This part closes the rear of a double-walled water jacket round a vacuum furnace and carries the furnace. Datum: its rear face and axis, with angles from the support rod.

- Outer tube: 62 mm outside, bored 60.6 mm for 2.5 mm, ending 5 mm in front of the datum.
- Inner tube: 52 mm outside, bored 50.4 mm for 1.5 mm, ending at 11 mm.
- From behind, at 27.5 mm radius: 4 mm water tubes at 110° and 250°, and a 3 mm rod at 0°.
- A 3 mm dip tube inside the jacket, at 28 mm radius and 110°, feeds the return tube at 110°.
- Three 5 mm posts with M3 ends, at 18 mm radius, 10°, 130° and 250°, shouldered at 7 mm. Nuts on 8 mm disc springs pull each with 130 N.
- Wires pass through at 16 to 18 mm radius, near 101°, 180° and 299°.
- Water at 6 bar against 1e-10 mbar; bakeout at 250 °C.
- 40 a year.

Water and vacuum meet here at four seams, so each tube gets its own seat and a seam that a torch or laser can reach. The plate is turned from 316L, then milled and drilled.

A 60.5 mm spigot centres the outer tube. The inner tube stands on a neck 4 mm high with a 50.3 mm pilot, which lifts its seam clear of the water holes. Those are 2.5 mm in diameter and pass 0.5 mm outside the neck. They are narrower than the 4 mm tubes, so each tube stops on a shoulder 2.5 mm deep.

The middle is open to 47 mm for the wiring, which still leaves at least 1.95 mm of steel between it and the water sockets. Three lugs reach inward to the posts. They are 10 mm wide, so the 8 mm springs bear fully on them, and 7 mm thick. The posts' holes are 3.2 mm, so the M3 ends slide through and the furnace can be drawn out forward.

The part in build123d (millimetres):

```python
"""Rear plate."""

from math import cos, hypot, radians, sin
from build123d import *

MOUTH_Z, SHROUD_L, SHROUD_D, SHROUD_BORE = 326, 190, 62, 50
JACKET_WALL = 1  # the water presses the inner tube from outside
INNER_D, JACKET_D = SHROUD_BORE + 2 * JACKET_WALL, SHROUD_D - 2 * JACKET_WALL
JACKET_R = (INNER_D + JACKET_D) / 4
OUTER_FIT = 60.6
INNER_FIT = 50.4
SPIGOT_PLAY = 0.1
REAR_Z, REAR_T, EDGE_R = MOUTH_Z - SHROUD_L, 5, 1.5
BOSS_H, WELD_NECK_H, WELD_NECK_BORE, PILOT_H = 2, 4, 48.4, 1  # the neck lifts the inner seam clear of the water holes
WINDOW_D, LUG_W, WINDOW_FILLET = 47, 10, 3.5
JACKET_Z = REAR_Z + REAR_T
INNER_Z = JACKET_Z + BOSS_H + WELD_NECK_H
LINE_R = 27.5
FEED_ANGLE, RETURN_ANGLE = LINE_ANGLES = 250, 110
LINE_HOLE = 4.1
REAR_SOCKET = 2.5
PASSAGE_D = 2.5
PASSAGE_R = (LINE_R + JACKET_R) / 2
DIP_HOLE = 3.1
ROD_HOLE = 3.1
ROD_SOCKET = 2.5
POST_R, POST_START, POSTS, POST_HOLE = 18, 10, 3, 3.2
UP = (Align.CENTER, Align.CENTER, Align.MIN)


def spot(r, angle, z=0):
    return Vector(r * cos(radians(angle)), r * sin(radians(angle)), z)


POST_PLACES = [spot(POST_R, POST_START + i * 360 / POSTS) for i in range(POSTS)]


def window():
    """The rear plate's opening, which passes the furnace's wiring and leaves a lug for each post"""
    with BuildSketch() as opening:
        Circle(WINDOW_D / 2)
        with PolarLocations(POST_R, POSTS, POST_START):
            Circle(LUG_W / 2, mode=Mode.SUBTRACT)
            Rectangle(WINDOW_D, LUG_W, align=(Align.MIN, Align.CENTER), mode=Mode.SUBTRACT)
        fillet([v for v in opening.vertices() if abs(hypot(v.X, v.Y) - WINDOW_D / 2) < 0.01], WINDOW_FILLET)
    return opening.sketch


REAR_STEPS = [(OUTER_FIT - SPIGOT_PLAY, REAR_T + BOSS_H), (INNER_D, INNER_Z - REAR_Z), (INNER_FIT - SPIGOT_PLAY, INNER_Z - REAR_Z + PILOT_H)]

opening, floor = window(), REAR_T + BOSS_H
with BuildPart() as plate:
    Cylinder(SHROUD_D / 2, REAR_T, align=UP)
    fillet(plate.edges().sort_by(Axis.Z)[0], EDGE_R / 2)
    for d, height in REAR_STEPS:  # spigot for the outer tube; weld neck and pilot for the inner tube
        Cylinder(d / 2, height, align=UP)
    with Locations((0, 0, floor)):
        Cylinder(WELD_NECK_BORE / 2, WELD_NECK_H + PILOT_H, align=UP, mode=Mode.SUBTRACT)
    extrude(opening, floor, mode=Mode.SUBTRACT)
    with Locations(POST_PLACES):
        Hole(POST_HOLE / 2)
    with Locations([spot(LINE_R, a) for a in LINE_ANGLES]):
        Cylinder(LINE_HOLE / 2, REAR_SOCKET, align=UP, mode=Mode.SUBTRACT)
    with Locations([spot(PASSAGE_R, a) for a in LINE_ANGLES]):
        Hole(PASSAGE_D / 2)
    with Locations(spot(JACKET_R, RETURN_ANGLE, REAR_T)):
        Cylinder(DIP_HOLE / 2, BOSS_H, align=UP, mode=Mode.SUBTRACT)
    with Locations((LINE_R, 0)):
        Cylinder(ROD_HOLE / 2, ROD_SOCKET, align=UP, mode=Mode.SUBTRACT)

result = plate.part
```
